Needed: the lamination for a twelve-tooth servo stator, stacked 55 mm high, 110 to a motor, 660,000 a year.
- Housing: 127.78 JS7 bore, shrunk hot over the stack.
- Rotor: 65 mm outside, ten poles, up to 333 Hz in the iron.
- Winding: one coil a tooth, 98 turns of wire 0.94 mm over the enamel, laid by a needle that needs a 3.2 mm lane between neighbours. Slots are lined with 0.25 mm film.
- End insulators: each has a 2.96 mm peg at radius 60 on the tooth's centreline.
- The stack must be welded into one block without spoiling its round outside, and fixtures must find its angle.

The iron sees up to 333 Hz, so I use thin electrical steel, M400-50A at 0.5 mm, from a progressive die. The outside is 128 mm for a 0.22 mm shrink fit, and the bore 66 mm, which leaves 0.5 mm to the rotor.

Teeth are 9.5 mm wide with parallel sides, so a coil sits square on them. Behind each slot 6.1 mm of iron remains, more than half a tooth's width, which is about the flux it carries. After liner and needle lane, half a slot offers 107 mm² to a coil whose 98 wires, each in its own square, need 87. The slot mouth is 3.2 mm for the needle.

Twelve 3 mm holes align the sheets in stacking and then take the insulators' pegs. Six shallow notches keep the welds below the rim, and one notch of 4 x 1.5 mm sets the angle.

The part in build123d (millimetres):

```python
"""Stator sheet."""

from functools import cache
from math import cos, radians, sin, tan
from build123d import *

SHEET_T = 0.5
TEETH, STATOR_D, STATOR_BORE = 12, 128, 66
TOOTH_W, SLOT_OPENING, SLOT_TOP, SLOT_BOTTOM, SLOT_R, SLOT_APEX_R = 9.5, 3.2, 35, 56, 1, 3
HALF_PITCH = 180 / TEETH
PIN_HOLE_D, PIN_HOLE_R, NOTCH_D, NOTCHES = 3, 60, 3, 6
INDEX_W, INDEX_DEPTH = 4, 1.5  # the notch by which the stacking, winding and shrinking fixtures clock the stator
SIGNS = [(1, 1), (-1, 1), (-1, -1), (1, -1)]


def polar(r, angle):
    return r * cos(radians(angle)), r * sin(radians(angle))


def turned(point, angle):
    """A point (x, y, ...) turned about the origin."""
    c, s = polar(1, angle)
    return (point[0] * c - point[1] * s, point[0] * s + point[1] * c, *point[2:])


def slope(depth, angle):
    return depth * tan(radians(angle))


def outline(points, plane=Plane.XZ):
    """A closed sketch through (u, v) or (u, v, corner radius); on Plane.XZ it is a half section, radius against z."""
    with BuildSketch(plane) as sketch:
        Polygon(*[p[:2] for p in points], align=None)
        for u, v, r in [p for p in points if len(p) > 2]:
            fillet(sketch.vertices().sort_by_distance((u, v, 0))[0], r)
    return sketch.sketch


def slot_side(inset=0):
    """One side of a slot, from its apex along the tooth on +x to the tooth's tip, set in by inset."""
    apex = SLOT_BOTTOM - inset
    return [(apex, slope(apex, HALF_PITCH), SLOT_APEX_R - inset), (apex, TOOTH_W / 2 + inset, SLOT_R - inset), (SLOT_TOP + inset, TOOTH_W / 2 + inset, SLOT_R - inset)]


def both_sides(side):
    """That side, and its mirror image along the next tooth."""
    return [turned((x, -y, *r), 2 * HALF_PITCH) for x, y, *r in side[:0:-1]] + side


TIP_Y = slope(SLOT_TOP, HALF_PITCH) - SLOT_OPENING / 2 / cos(radians(HALF_PITCH))
SLOT_OUTLINE = both_sides(slot_side() + [(SLOT_TOP, TIP_Y), (SLOT_TOP - 5, TIP_Y - slope(5, HALF_PITCH))])
INDEX_NOTCH = [(a * INDEX_W / 2, b * INDEX_DEPTH - STATOR_D / 2, 0.4) for a, b in SIGNS]


@cache
def make_stator_sheet():
    with BuildPart() as sheet:
        with BuildSketch():
            Circle(STATOR_D / 2)
            Circle(STATOR_BORE / 2, mode=Mode.SUBTRACT)
            with PolarLocations(0, TEETH):
                add(outline(SLOT_OUTLINE, Plane.XY), mode=Mode.SUBTRACT)
            # stacking holes, which then take the insulators' pegs, and weld notches
            with PolarLocations(PIN_HOLE_R, TEETH):
                Circle(PIN_HOLE_D / 2, mode=Mode.SUBTRACT)
            with PolarLocations(STATOR_D / 2 + NOTCH_D / 4, NOTCHES):
                Circle(NOTCH_D / 2, mode=Mode.SUBTRACT)
            add(outline(INDEX_NOTCH, Plane.XY), mode=Mode.SUBTRACT)
        extrude(amount=SHEET_T)
    return sheet.part


result = make_stator_sheet()
```
